Needed 150,000 times a year: a ring that holds 24 patch cords of 6 mm (5 N) in front of a rack panel, takes single cords up to 8 mm from above, and closes and opens by hand under 20 N, 200 times, ideally staying shut against a 10 N bump and a 20 N pull. Measured from the panel's front face and the ring's centre, it fits without tools into a round 8.4 mm hole crossed by a level slot of 21.8 x 5.8 mm, with a 5 mm hole 16.5 mm below; the panel is 2.64 mm thick with its coat and reaches 21.8 mm up and down. The ring may reach 22.2 mm up and down and 72 mm forward, works indoors at 10 to 40 °C, and must meet UL 94 V-0 if it is not metal.

One moulding in V-0 polyamide 6 can be ring, spring and latch at once, which saves a hinge and its assembly. The mould parts at the middle of the 16 mm band, so the whole loop is drawn sideways; three slides form the openings.

The free end is a ramp, 7.1 mm below the catch at rest. It swings up 31 degrees to close. The arm is hollowed to 0.9 mm at the ridge, which keeps the mean bending strain near 1.2%. A 1.5 mm cross bar snaps past a 1.1 mm throat, and the cords' pull seats it on the jaw's lip. A level push of about 7 N on the thumb pad still opens it, short of the 10 N wanted.

The foot's lugs go through the slot and turn behind the panel. Their pips leave 2.46 mm, so they clamp by 0.18 mm. A pawl drops into the lower hole, and a web props the ring near the panel's bottom edge.

The part in FreeCAD (millimetres):

```python
"""Clip."""

from math import cos, radians, sin, tan

import FreeCAD as App
import Part
from FreeCAD import Vector

PLATE_T = 2.5
LOCK_Z = 16.5
BAND_W, EDGE_R, SMALL_R = 16, 0.5, 0.25
WALL, ARM_T, GATE_T = 2.5, 3, 2
DRAFT, CORE_DRAFT = 0.5, 1
BASE_T, TAB_L, TOP = 3, 15, 21.8
SPINE_Y = WALL - BASE_T
VALLEY, HUMP = (SPINE_Y, -11), (-9.5, -6)
HEEL, CHIN, FRONT_FOOT = (HUMP[0], -TOP), (-56.5, -19.5), (-65, -11)
PAD_FOOT, PAD_TOP, RIDGE = (-63, 13.5), (-53.5, 21.4), (-35, 18.8)  # the ridge lies low, to keep the latched ring in its unit
RAMP_FOOT = (-23, 7)
TIP = (-20.1, RAMP_FOOT[1])  # the tip levels out, so that a slide can form a flat cross bar
BAND = [(-TAB_L, TOP), (SPINE_Y, TOP), VALLEY, HUMP, HEEL, CHIN, FRONT_FOOT, PAD_FOOT, PAD_TOP, RIDGE, RAMP_FOOT, TIP]
BAND_T = 3 * [WALL] + 2 * [ARM_T] + 4 * [WALL] + 2 * [GATE_T]  # of each straight
BAND_R, END_R = [3, 3, -1.8, 4] + 5 * [3.5] + [-1], 0.9  # of each bend, less than 0 where it is hollow; of the ends
LEAF_T = (1.4, 0.9, 1.2)  # at their front, under the ridge and at their rear
LEAF_FRONT, LEAF_REAR, RELIEF_R = 15.5, 10, 2.7  # their lengths count from the ridge
BASE, FLANGE, BASE_Z = (20, 24, BASE_T, 1), (24, 22, 1.2, 0.5), 5
PAD_RIBS, CHIN_RIBS, RIB_L = (7, 1.4, 0.6, 0.25), (2, 3.5, 1.2, 0.5), 13
OVAL, OVAL_Z = (17, 8), 1.5
ARM_SLOT, ARM_SLOT_Y = (39, 8), -34
WINDOW_W, WINDOW_FRONT, CORNER_R = 8, -45.5, 1.5
BAR_L = 1.5  # the cross bar that the window leaves at the tip
BEVEL_L, BEVEL_H = 0.5, 0.9  # on the bar's upper front edge, so that it does not wedge in the socket as the gate turns
NOTCH_W, NOTCH_L, NOTCH_Z = 10, 7.5, 15  # its floor lies under the gusset
CORE_L = 50  # the openings run on this far, clear of the clip
TONGUE_W, NOSE_Y = 7.2, -20
JAW_T, KEEPER_T = 0.9, 2.6  # the socket's roof is as thin as the jaw, and is most of its spring
SOCKET_W, JAW_LIP, LIP_Z, LIP_ANGLE = 2.3, 1.2, 16.8, 30
LEAD_IN, JAW_LEAD, KEEPER_LEAD = 30, 2.7, 3.4
TAPER, TAPER_Z, TAPER_L = 20, 19, 7  # of the sides of jaw and keeper
GUSSET_W, GUSSET_L, GUSSET_H = 14.5, 12, 6  # under the tab's root
BOSS_D, FOOT_L, POCKET = 8, 5, (9.4, 2.4)
LUGS, LUG_T = (21, 5), 2.1
GRIP = PLATE_T - 0.04  # with its coat the plate bends the lugs by 0.18
LUG_PIP, SEAT_PIP = (2.4, 0.8, FOOT_L - LUG_T - GRIP), (1.1, 0.6, 0.25)  # radius at the root and at the top, height
SEAT_PITCH, SEAT_GAP = (19, 21), 0.1
WEB_T, HUMP_WEB = 2, [(-2, -7.5), HUMP, (-12.5, -21.4), (0, -21.4), (0, -20), (-5.5, -20)]
PAWL, PAWL_W, PAWL_T = [(0, -6), (0, -17.9), (-1.3, -19.1)], 10, 1.1
TOOTH, TOOTH_IN, TOOTH_TILT = (4.6, 2.2), 1.6, 15  # its end lies flat on the plate while the pawl is bent

X, Y, Z = Vector(1, 0, 0), Vector(0, 1, 0), Vector(0, 0, 1)


def slot(centre, along, normal, length, width):
    """The outline of a slot, its length and width taken over all."""
    side = normal.cross(along) * (width / 2)
    end = along * ((length - width) / 2)
    tip = along * (length / 2)
    return Part.Wire([
        Part.LineSegment(centre - end - side, centre + end - side).toShape(),
        Part.Arc(centre + end - side, centre + tip, centre + end + side).toShape(),
        Part.LineSegment(centre + end + side, centre - end + side).toShape(),
        Part.Arc(centre - end + side, centre - tip, centre - end - side).toShape(),
    ])


def flared_slot(centre, along, normal, size, length, draft):
    """A slot from this centre that widens along its length."""
    spread = 2 * length * tan(radians(draft))
    sections = [
        slot(centre, along, normal, *size),
        slot(centre + normal * length, along, normal, size[0] + spread, size[1] + spread),
    ]
    return Part.makeLoft(sections, True, True)


def rectangle(width, front, rear):
    return [(-width / 2, front), (width / 2, front), (width / 2, rear), (-width / 2, rear)]


def clip_openings():
    """The tapered rooms of the oval, the lower arm's slot, the window and the notch."""
    oval = flared_slot(Vector(0, PAD_FOOT[0] + ARM_T, OVAL_Z), Z, -Y, OVAL, CORE_L, CORE_DRAFT)
    arm_slot = flared_slot(Vector(0, ARM_SLOT_Y, CHIN[1] + ARM_T + EDGE_R), Y, -Z, ARM_SLOT, CORE_L, CORE_DRAFT)
    sections = []
    for rise, bevel in (0, 0), (WALL - BEVEL_H, 0), (WALL, BEVEL_L), (CORE_L, BEVEL_L):
        spread = rise * tan(radians(CORE_DRAFT))
        corners = rectangle(WINDOW_W + 2 * spread, WINDOW_FRONT - spread, TIP[0] - BAR_L + bevel + spread)
        sections.append(outline(corners, [CORNER_R, CORNER_R, 0, 0], TIP[1] - WALL + rise))
    window = Part.makeLoft(sections, True, True)
    sections = []
    for rise in 0, CORE_L:
        spread = rise * tan(radians(CORE_DRAFT))
        corners = rectangle(NOTCH_W + 2 * spread, -NOTCH_L - spread, NOTCH_L + spread)
        sections.append(outline(corners, 4 * [CORNER_R + spread], NOTCH_Z + rise))
    notch = Part.makeLoft(sections, True, True)
    floor = min(notch.Faces, key=lambda face: face.CenterOfMass.z)
    notch = notch.makeFillet(EDGE_R, floor.Edges)
    return oval, arm_slot, window, notch


def heading(start, end):
    return (Vector(*end) - Vector(*start)).normalize()


def inside(corners, depths):
    """The corners of a line that runs inside these, each of its straights at its own depth."""
    corners = [Vector(*corner) for corner in corners]
    ways = [heading(a, b) for a, b in zip(corners, corners[1:])]
    shifts = [Vector(way.y, -way.x, 0) * depth for way, depth in zip(ways, depths)]
    bends = [
        corner + (a * depth_b - b * depth_a) * (1 / a.cross(b).z)
        for corner, a, b, depth_a, depth_b in zip(corners[1:], ways, ways[1:], depths, depths[1:])
    ]
    return [corners[0] + shifts[0], *bends, corners[-1] + shifts[-1]]


def outline(corners, radii, height=0, side_view=False):
    """A closed wire through these corners, each with its own radius, or sharp at 0.

    It lies flat at z = height, or as a side view, with corners in y and z, at x = height.
    """
    corners = [Vector(corner[0], corner[1], height) for corner in corners]
    bends = []
    for i, (corner, radius) in enumerate(zip(corners, radii)):
        before = heading(corner, corners[i - 1])
        after = heading(corner, corners[(i + 1) % len(corners)])
        half = before.getAngle(after) / 2
        start = corner + before * (radius / tan(half))
        middle = corner + (before + after).normalize() * (radius / sin(half) - radius)
        end = corner + after * (radius / tan(half))
        bends.append((start, middle, end))
    if side_view:
        bends = [[Vector(point.z, point.x, point.y) for point in bend] for bend in bends]
    edges = []
    for radius, bend, following in zip(radii, bends, bends[1:] + bends[:1]):
        if radius:
            edges.append(Part.Arc(*bend).toShape())
        if (following[0] - bend[2]).Length > 1e-6:
            edges.append(Part.LineSegment(bend[2], following[0]).toShape())
    return Part.Wire(edges)


def drafted(corners, radii, length, taper):
    """The solid from a side view with clockwise corners out to x = length, its sides leaning in by the taper."""
    lean = length * tan(radians(taper))
    ring = [corners[-1], *corners, corners[0]]
    end_corners = inside(ring, (len(corners) + 1) * [lean])[1:-1]
    end_radii = []
    for a, b, c, radius in zip(ring, ring[1:], ring[2:], radii):
        hollow = heading(a, b).cross(heading(b, c)).z > 0
        end_radii.append((radius + lean if hollow else radius - lean) if radius else 0)
    sections = [outline(corners, radii, 0, True), outline(end_corners, end_radii, length, True)]
    return Part.makeLoft(sections, True, True)


def round_end(half, radius):
    """Rounds the edges of the face that lies farthest out in x."""
    end = max(half.Faces, key=lambda face: face.CenterOfMass.x)
    return half.makeFillet(radius, end.Edges)


def mirrored(shape):
    return shape.mirror(Vector(0, 0, 0), X)


def both_sides(half):
    return half.fuse(mirrored(half))


def rib_centres(start, end, count, pitch, radius, height):
    """Evenly spaced centres of round ribs on the band's outside, about the middle of one of its straights."""
    a, b = inside([start, end], [radius - height])
    middle = (a + b) * 0.5
    return [middle + heading(start, end) * (pitch * (i - (count - 1) / 2)) for i in range(count)]


ridge = Vector(*RIDGE)
jaw = NOSE_Y + JAW_T
keeper = jaw + SOCKET_W
back = keeper + KEEPER_T
jaw_seat = LIP_Z + JAW_LIP / tan(radians(LIP_ANGLE))
flare = tan(radians(LEAD_IN))

# band
outer = [END_R, *map(abs, BAND_R), END_R]
inner = [END_R, *(abs(radius - wall) for radius, wall in zip(BAND_R, BAND_T[1:])), END_R]
band = drafted([*BAND, *inside(BAND, BAND_T)[::-1]], outer + inner[::-1], BAND_W / 2, DRAFT)
clip = both_sides(round_end(band, EDGE_R))

# relief under the ridge, which leaves the gate's leaves
leaf = [ridge + heading(RIDGE, PAD_TOP) * LEAF_FRONT, ridge, ridge + heading(RIDGE, RAMP_FOOT) * LEAF_REAR]
front, bend, rear = [inside(leaf, 2 * [thickness + RELIEF_R])[i] for i, thickness in enumerate(LEAF_T)]
relief_line = [front + heading(bend, front) * RELIEF_R, bend, rear + heading(bend, rear) * RELIEF_R]
relief = drafted(
    inside(relief_line, 2 * [-RELIEF_R]) + inside(relief_line, 2 * [RELIEF_R])[::-1],
    4 * [RELIEF_R] + [0, RELIEF_R],
    BAND_W / 2,
    -DRAFT,
)
clip = clip.cut(both_sides(relief))

# base, flanges and pawl, cut off with draft just clear of the plate; then the pawl's tooth
for width, height, thickness, radius in BASE, FLANGE:
    low, high = BASE_Z - height / 2, BASE_Z + height / 2
    plate = drafted(
        [(-thickness, low), (-thickness, high), (thickness, high), (thickness, low)],
        4 * [1.5 * radius],
        width / 2,
        DRAFT,
    )
    clip = clip.fuse(both_sides(round_end(plate, radius)))
pawl = drafted([*PAWL, *inside(PAWL, 2 * [PAWL_T])[::-1]], [0, 0, SMALL_R, SMALL_R, 0, 0], PAWL_W / 2, DRAFT)
clip = clip.fuse(both_sides(pawl))
pawl_root = []
for x in (-PAWL_W / 4, PAWL_W / 4):
    root = Vector(x, -PAWL_T, HUMP_WEB[0][1])
    pawl_root.append(min(clip.Edges, key=lambda edge: (edge.CenterOfMass - root).Length))
clip = clip.makeFillet(SMALL_R, pawl_root)
reach = 2 * TOP
drop = SEAT_GAP + reach * tan(radians(DRAFT))
clearance = outline(
    [(0, -SEAT_GAP), (reach, -drop), (reach, reach), (-reach, reach), (-reach, -drop)], 5 * [0], -reach
)
clip = clip.cut(Part.Face(clearance).extrude(Z * (2 * reach)))
tooth_way = Vector(0, cos(radians(TOOTH_TILT)), sin(radians(TOOTH_TILT)))
tooth_l = TOOTH_IN + PAWL_T / 2
tooth_middle = Vector(0, (TOOTH_IN - PAWL_T / 2) / 2, -LOCK_Z)
tooth = slot(tooth_middle - tooth_way * (tooth_l / 2), X, tooth_way, *TOOTH)
clip = clip.fuse(Part.Face(tooth).extrude(tooth_way * tooth_l))

# gusset, which the notch parts into one under each arm of the tab
root_y, root_z = SPINE_Y - WALL / 2, TOP - WALL / 2
gusset = drafted(
    [(root_y, root_z), (root_y, root_z - GUSSET_H), (root_y - GUSSET_L, root_z)], 3 * [0], GUSSET_W / 2, DRAFT
)
clip = clip.fuse(both_sides(gusset))

# tongue with jaw and keeper, whose sides taper to find the window
tongue = [
    (back, TOP), (NOSE_Y, TOP), (NOSE_Y, LIP_Z - JAW_LEAD), (jaw + JAW_LIP - JAW_LEAD * flare, LIP_Z - JAW_LEAD),
    (jaw + JAW_LIP, LIP_Z), (jaw, jaw_seat), (jaw, TOP - JAW_T), (keeper, TOP - JAW_T), (keeper, LIP_Z),
    (keeper + KEEPER_LEAD * flare, LIP_Z - KEEPER_LEAD), (back, LIP_Z - KEEPER_LEAD),
]
tongue_r = [0, EDGE_R] + 4 * [SMALL_R] + 2 * [EDGE_R] + 3 * [SMALL_R]
clip = clip.fuse(both_sides(drafted(tongue[::-1], tongue_r[::-1], TONGUE_W / 2, DRAFT)))
corners = [
    Vector(TONGUE_W / 2, back, TAPER_Z),
    Vector(BAND_W / 2, back, TAPER_Z),
    Vector(BAND_W / 2, back, TAPER_Z - TAPER_L),
    Vector(TONGUE_W / 2 - TAPER_L * tan(radians(TAPER)), back, TAPER_Z - TAPER_L),
]
beside = Part.Face(Part.makePolygon(corners + corners[:1])).extrude(Vector(0, NOSE_Y - back, 0))
clip = clip.cut(beside).cut(mirrored(beside))

# grip ribs on the thumb pad and under the chin
for start, end, (count, pitch, radius, height) in (PAD_FOOT, PAD_TOP, PAD_RIBS), (CHIN, FRONT_FOOT, CHIN_RIBS):
    for centre in rib_centres(start, end, count, pitch, radius, height):
        end_radius = radius - RIB_L / 2 * tan(radians(DRAFT))
        rib = Part.makeCone(radius, end_radius, RIB_L / 2, Vector(0, centre.x, centre.y), X)
        clip = clip.fuse(both_sides(rib))

# foot: a boss, pocketed from both sides, with two lugs and the pips that clamp the plate
lug_y = FOOT_L - LUG_T
foot_end = Vector(0, FOOT_L, 0)
boss = Part.makeCylinder(BOSS_D / 2, FOOT_L + WALL).rotated(Vector(0, 0, 0), X, 90).translated(foot_end)
lugs = Part.Face(slot(foot_end, Z, -Y, *LUGS)).extrude(Vector(0, -LUG_T, 0))
foot = boss.fuse(lugs)
lug_roots = []
for edge in foot.Edges:
    middle = edge.CenterOfMass
    if abs(middle.x) < 1 and abs(middle.y - lug_y) < 0.1 and abs(middle.z) < BOSS_D / 2:
        lug_roots.append(edge)
foot = foot.makeFillet(SMALL_R, lug_roots)
pocket = flared_slot(foot_end, Y, X, POCKET, BOSS_D, DRAFT)
foot = foot.cut(both_sides(pocket))
lug_pitch = LUGS[0] - LUGS[1]
for z in (-lug_pitch / 2, lug_pitch / 2):
    foot = foot.fuse(Part.makeCone(*LUG_PIP, Vector(0, lug_y, z), -Y))
clip = clip.fuse(foot)
for x in (-SEAT_PITCH[1] / 2, SEAT_PITCH[1] / 2):
    for z in (BASE_Z - SEAT_PITCH[0] / 2, BASE_Z + SEAT_PITCH[0] / 2):
        clip = clip.fuse(Part.makeCone(*SEAT_PIP, Vector(x, -SEAT_PIP[2], z), Y))

# webs behind the hump and between the boss's pockets
hump_web = outline(HUMP_WEB, 5 * [0] + [CORNER_R], -WEB_T / 2, True)
clip = clip.fuse(Part.Face(hump_web).extrude(X * WEB_T))
clip = clip.fuse(Part.makeBox(WEB_T, FOOT_L, BOSS_D / 2, Vector(-WEB_T / 2, 0, -BOSS_D / 4)))

for opening in clip_openings():
    clip = clip.cut(opening)

result = clip.removeSplitter()
Part.show(result)
```
